- Task: turn with a hand lever's shaft and draw a spring-loaded locking bolt by 20 mm.
- Datum: axis of the 16 mm shaft. The bolt's axis passes 65 mm from it, square to it.
- Bolt: 18 mm, with a 32 mm collar whose underside rests 5.9 mm above the line from the shaft square to the bolt.
- The shaft turns 19 degrees, from 12 below that line to 7 above.
- Two 12 mm round stops end the travel: one underneath, 40 mm from the axis, one above, at 95 mm.
- Room: 52 mm between two plates. A tube stands 119 mm behind the shaft, measured level, with the bolt line rising rearward at 35 degrees.
- Load: 300 N on the lever at 291 mm, so 87 N m.
- Works in the open, exposed to mud. 1,000 a year.

A flat plate is enough: 8 mm S355, laser cut, 50 × 120 mm, welded on top of the shaft. It has 1 mm free on each side between the plates and reaches 105 mm out, past the upper stop.

The bolt passes through a slot 22 mm wide and 28 long. The length lets the plate tilt round the bolt through its 19 degrees. The width leaves the 32 mm collar 5 mm to bear on at each side.

At first the plate dips, so it lifts the collar's near rim, 49 mm from the shaft. That gives the greatest force while the bolt is still loaded. Later the far rim takes over and the bolt moves faster. At the shaft, 87 N m on 533 mm³ gives 163 MPa, which is why this small piece is S355.

The part in FreeCAD (millimetres):

```python
"""Lifter. The shaft's axis runs along x, 8 mm below the plate's underside at z = 0; y points to the bolt."""

import FreeCAD as App
import Part
from FreeCAD import Vector

HEAVY = 8
LIFTER_W, LIFTER_A = 50, (-15, 105)
LIFTER_SLOT_W, LIFTER_SLOT_L, LIFTER_SLOT_A = 22, 28, 66

plate = Part.makeBox(LIFTER_W, LIFTER_A[1] - LIFTER_A[0], HEAVY, Vector(-LIFTER_W / 2, LIFTER_A[0], 0))

r = LIFTER_SLOT_W / 2
y0 = LIFTER_SLOT_A - LIFTER_SLOT_L / 2
y1 = LIFTER_SLOT_A + LIFTER_SLOT_L / 2
a, b = Vector(r, y0 + r, 0), Vector(r, y1 - r, 0)
c, d = Vector(-r, y1 - r, 0), Vector(-r, y0 + r, 0)
outline = Part.Wire([
    Part.LineSegment(a, b).toShape(),
    Part.Arc(b, Vector(0, y1, 0), c).toShape(),
    Part.LineSegment(c, d).toShape(),
    Part.Arc(d, Vector(0, y0, 0), a).toShape(),
])
slot = Part.Face(outline).extrude(Vector(0, 0, HEAVY))

lifter = plate.cut(slot)

result = lifter
Part.show(result)
```
